We need a catch for a padlock's shackle, on the front of a 6 mm steel plate. The plate's front face is the datum.

The shackle is an 8 mm round bar. When locked it runs level, parallel to the plate, with its axis 34 mm in front of it. The padlock slides on from the front and may hang 1.4 mm low. It may move no more than about 1 mm along the pull, which is 1,000 N straight forward.

On its way the catch passes windows 12 mm wide and 29 high, centred on the shackle's height. The padlock's throat leaves 15 mm above the shackle's axis, and a wall stands 46 mm in front of the datum. Another plate lies flat on the datum face right up to its window. Outdoor use, 3,000 a year.

An upright tongue suits the tall, narrow windows. It is laser cut from 5 mm S355MC, which leaves 3.5 mm at each side, and it is 25 mm high.

The eye is 10 mm along the pull, so an 8 mm shackle has 1 mm each way. It is 13 mm high to accept a padlock that hangs low. In front of it the rounded nose is 6 mm deep and ends 1 mm short of the wall. Taken as a beam between the webs beside the eye, the nose sees 1,000 N x 19 mm / 4 / 30 mm³ = 158 MPa, less than half of yield.

A fillet weld at the root would hold the neighbouring plate off the datum face. The tongue therefore ends in a tenon, 18 mm high and 4 long, which is plug welded from behind. The tumbled edges pass the windows easily, and zinc plating follows the welding.

CAD program (OpenSCAD, mm):

```openscad
// Lock lug. Origin in the eye; x runs back to the 6 mm plate, whose front face is at x = 34.
// The tenon is plug welded from behind, so no bead stands in the neighbouring plate's way.

$fn = 96;

PLATE = 5;
SHEET = 4;
SHROUD_D = 45;
LOCK_T = 24;
LUG_H = 25;
LUG_NOSE = 11;
EYE_W = 10;  // close along the pull, and tall for a padlock that hangs low
EYE_H = 13;
TENON_W = 18;
TENON_L = 4;
SHROUD_Y = -PLATE - SHROUD_D;
LOCK_Y = SHROUD_Y + SHEET + LOCK_T / 2;  // the shackle's axis, from the 6 mm plate's front face; the padlock's face lies on the wall in front

module outline() {
    nose_x = LUG_H / 2 - LUG_NOSE;

    translate([nose_x, 0])
        circle(d = LUG_H);
    translate([nose_x, -LUG_H / 2])
        square([-LOCK_Y - nose_x, LUG_H]);
    // tenon
    translate([nose_x, -TENON_W / 2])
        square([-LOCK_Y + TENON_L - nose_x, TENON_W]);
}

module eye() {
    hull()
        for (side = [-1, 1])
            translate([0, side * (EYE_H - EYE_W) / 2])
                circle(d = EYE_W);
}

module lug() {
    linear_extrude(height = PLATE, center = true)
        difference() {
            outline();
            eye();
        }
}

lug();
```
